- Turns with a reversing lever and holds one of two ratchet pawls out of mesh.
- Origin: lever axis, at the pocket's floor; x points away from the gear.
- Lever shank: 4.85 mm round with flats 4 mm apart, parallel to x at mid throw, reaching 4.5 mm into the pocket and tapped M2.5 in its end.
- The pawls pivot at (9, ±6). Their inner faces lie 2.4 mm from the pivots. They lean 12 degrees outward in mesh and must reach 25 degrees to clear the gear by at least 1 mm.
- At mid throw neither pawl may be lifted.
- Throw ±22 degrees, ended by a floor groove on the gear side, 3 mm wide and 1.5 mm deep at radius 3.7 mm. Its round ends are centred 16.6 degrees to each side.
- The floor has two dimples at radius 5 mm, ±22 degrees, for a sprung 3.5 mm ball.
- Gear tips pass 5.5 mm from the lever axis. The pocket is 13 mm deep.
- A held pawl pushes back with about 7 N. Greased.
- 20,000 pieces each year.

Forces are small here; the work is in the geometry. Each lobe is a 1.2 mm radius centred 6 mm from the lever axis, 28 degrees off the centre line. At full throw it leans its pawl to 27.6 degrees. At mid throw it would reach only 7 degrees, so both pawls stay in mesh there.

The front stays within 5.05 mm of the axis and so passes the gear's tips. The body is 10 mm high, which leaves room for a screw head under it. Its socket matches the shank's flats, so the screw only holds it on.

An 8.8 mm deep blind hole takes the ball and its spring. The web between that hole and the socket is thin, about 0.65 mm, but carries little. A 2.3 mm peg runs in the floor's groove and stops the throw.

I mould it in 42CrMo4 powder with half a degree of draft, then harden it to 48 HRC against wear.

CAD program (OpenSCAD, mm):

```openscad
/* Cam at mid throw. z = 0 lies on the lever axis, 6 mm inside the pocket: the pocket's floor is at z = 6 and its mouth toward -z. */

$fn = 96;
eps = 0.01;

PIN_HOLE = 5;
FLOOR_Z = 6;
JOURNAL_D = PIN_HOLE - 0.15;  // pawl heels and lever shank, as moulded
// flats that key the cam
KEY_AF = 4;
KEY_Z = 1.5;
KEY_PLAY = 0.15;
CAM_H = 10;
CAM_GAP = 0.2;
CAM_CORNER = 1.2;
CAM_HOLE = 2.9;
CAM_TAIL = 7.2;
CAM_FRONT = [[-1.5, 2.6], [-3.8, 0.6]];
// a lobe holds its pawl clear with all play taken up, and lifts only past mid throw, so one pawl is always seated
LOBE_R = 6;
LOBE_ANGLE = 28;
MOULD_DRAFT = 0.5;
PEG_R = 3.7;
PEG_D = 2.3;
PEG_H = 1.4;
DETENT_R = 5;
DETENT_HOLE = 3.7;
DETENT_DEPTH = 8.8;
CAM_Z = FLOOR_Z - CAM_GAP;

function polar(r, angle) = [r * cos(angle), r * sin(angle)];

side = [polar(LOBE_R, LOBE_ANGLE), each CAM_FRONT];
corners = [[CAM_TAIL, 0], for (p = side, s = [1, -1]) [p[0], s * p[1]]];

module key() {
    intersection() {
        translate([0, 0, KEY_Z])
            cylinder(d = JOURNAL_D + KEY_PLAY, h = CAM_Z - KEY_Z + eps);
        cube([2 * JOURNAL_D, KEY_AF + KEY_PLAY, 2 * CAM_H], center = true);
    }
}

module body() {
    hull()
        for (p = corners)
            translate([p[0], p[1], CAM_Z - CAM_H])
                cylinder(r1 = CAM_CORNER, r2 = CAM_CORNER - CAM_H * tan(MOULD_DRAFT), h = CAM_H);
}

module cam() {
    difference() {
        union() {
            body();
            translate([-PEG_R, 0, CAM_Z - eps])
                cylinder(d = PEG_D, h = PEG_H + eps);
        }
        key();
        translate([0, 0, CAM_Z - CAM_H - eps])
            cylinder(d = CAM_HOLE, h = CAM_H + 2 * eps);
        translate([DETENT_R, 0, CAM_Z - DETENT_DEPTH])
            cylinder(d = DETENT_HOLE, h = DETENT_DEPTH + eps);
    }
}

cam();
```
